A small floor robot drives its two wheels through a worm. This is the gear on their axle.

- Worm: brass, one start, module 0.5, 20 degree pressure angle, pitch diameter 6 mm, outside 7 mm. Its axis crosses the axle at a right angle, 12 mm away, over the gear's mid-plane.
- Ratio: 36 to 1, at 167 rpm, greased.
- Axle: a knurled seat 4 mm across reaches 3 mm to each side of the mid-plane. Beyond it the axle is 3 mm, with knurls near the ends that the gear must pass freely.
- The gear must stop at the right place when pressed on.
- Torque: 18 mN m in use, 173 mN m when the wheels jam and the motor stalls.
- Room: 8.4 mm along the axle and 9.9 mm in radius.
- Moulds open straight, without turning cores. 200,000 a year.

The ratio and centre distance give 36 teeth on an 18 mm pitch circle. I mould the gear in acetal, which wears well against brass.

A true helical tooth would lock in a straight-opening mould. I part the mould at the mid-plane and slant each flank only on the side where it can release; on the other side the flank is straight.

The teeth are 6 mm wide. A stall puts 173 / 9 = 19 N on them. Even if the worm touches only 3 mm of that width, root bending is about 35 MPa, which acetal bears for a short stall.

Pockets on both faces leave a 1.6 mm web, so the rim does not sink. The hub is 8 mm long. Its bore is 3.97 mm for the press on the knurl, and narrows to 3.3 mm in the last millimetre. That lip passes the axle's end knurls but stops on the shoulder of the seat.

The part in CadQuery (millimetres):

```python
"""Axle worm wheel."""

import math
import cadquery as cq

WALL = 1.6
DRAFT = 1
PRESSURE_ANGLE = 20
MODULE = 0.5
BACKLASH = 0.1
AXLE_TEETH = 36
AXLE_FACE = 6
SIDE_FACE = 4
WORM_PITCH_D = 6
AXLE_D = 3
AXLE_PRESS = 0.03
AXLE_GEAR_L, AXLE_GEAR_D, KNURL_L = 8, 4, 6  # the worm wheel has a thicker seat, and passes the wheels' knurls freely


def lean(height, angle=DRAFT):
    """How far a drafted wall leans over a height."""
    return abs(height) * math.tan(math.radians(angle))


def polar(r, angle):
    return r * math.cos(math.radians(angle)), r * math.sin(math.radians(angle))


def gear_outline(module, teeth, backlash, z, turns=(0, 0)):
    """Involute teeth at height z, with the first on +X. turns: of the rising and the falling flanks."""
    pitch, angle = module * teeth / 2, math.radians(PRESSURE_ANGLE)
    base = pitch * math.cos(angle)
    root, tip = pitch - 1.25 * module, pitch + module
    thick = math.pi * module / 2 - backlash / 2

    def half(r):
        roll = math.acos(min(base / r, 1))
        return math.degrees(thick / 2 / pitch + math.tan(angle) - angle - math.tan(roll) + roll)

    flank, step = (root, (root + tip) / 2, tip), 360 / teeth
    outline = cq.Workplane("XY", origin=(0, 0, z))
    for k in range(teeth):
        rising = [polar(r, k * step - half(r) + turns[0]) for r in flank]
        falling = [polar(r, k * step + half(r) + turns[1]) for r in reversed(flank)]
        outline = outline.lineTo(*rising[0]) if k else outline.moveTo(*rising[0])
        outline = outline.threePointArc(*rising[1:]).lineTo(*falling[0]).threePointArc(*falling[1:])
    return outline.close().val()


def helix_lead(teeth):
    """The lead of a worm wheel's teeth, which slant as the worm's thread does."""
    return math.pi * WORM_PITCH_D * teeth


def worm_wheel_teeth(teeth, middle, face):
    """Each flank slants the same way as the worm's thread on that side of the mid-plane where the mould can leave it, and is straight on the other.

    The turn is that of a 4 mm face (SIDE_FACE). Over this wheel's 6 mm it gives a slant of 3.2 degrees, against the thread's 4.8, which the backlash allows.
    """
    turn = 360 * SIDE_FACE / 2 / helix_lead(teeth)
    outlines = [gear_outline(MODULE, teeth, BACKLASH / 2, middle + z, turns)  # the worm's groove gives the rest of the backlash
                for z, turns in ((-face / 2, (0, -turn)), (0, (0, 0)), (face / 2, (turn, 0)))]
    return cq.Workplane(obj=cq.Solid.makeLoft(outlines, True))


def gear_pocket(r_in, r_out, mouth, floor):
    """The round groove that cores out the top of a gear between hub and rim."""
    more = lean(floor - mouth)
    return (
        cq.Workplane("XZ")
        .polyline([(r_in, mouth), (r_out, mouth), (r_out - more, floor), (r_in + more, floor)])
        .close()
        .revolve(360, (0, 0, 0), (0, 1, 0))
        .faces("<Z").edges().fillet(0.45)
    )


half, rim = AXLE_GEAR_L / 2, MODULE * AXLE_TEETH / 2 - 2.2
pocket = gear_pocket(3.7, rim, AXLE_FACE / 2, WALL / 2)
hub_l = half - AXLE_FACE / 2
hub = (
    cq.Workplane("XY", origin=(0, 0, AXLE_FACE / 2))
    .circle(7 / 2 + lean(hub_l))
    .extrude(hub_l, taper=DRAFT)
)

wheel = (
    worm_wheel_teeth(AXLE_TEETH, 0, AXLE_FACE)
    .cut(pocket)
    .cut(pocket.mirror("XY"))
    .union(hub)
    .union(hub.mirror("XY"))
)
wheel = wheel.faces(">Z").workplane().hole(AXLE_D + 0.3)  # this lip stops on the axle's shoulder
wheel = wheel.faces("<Z").workplane().hole(AXLE_GEAR_D - AXLE_PRESS, half + KNURL_L / 2)
wheel = wheel.faces("<Z").edges(cq.selectors.RadiusNthSelector(0)).chamfer(0.3)

result = wheel
```
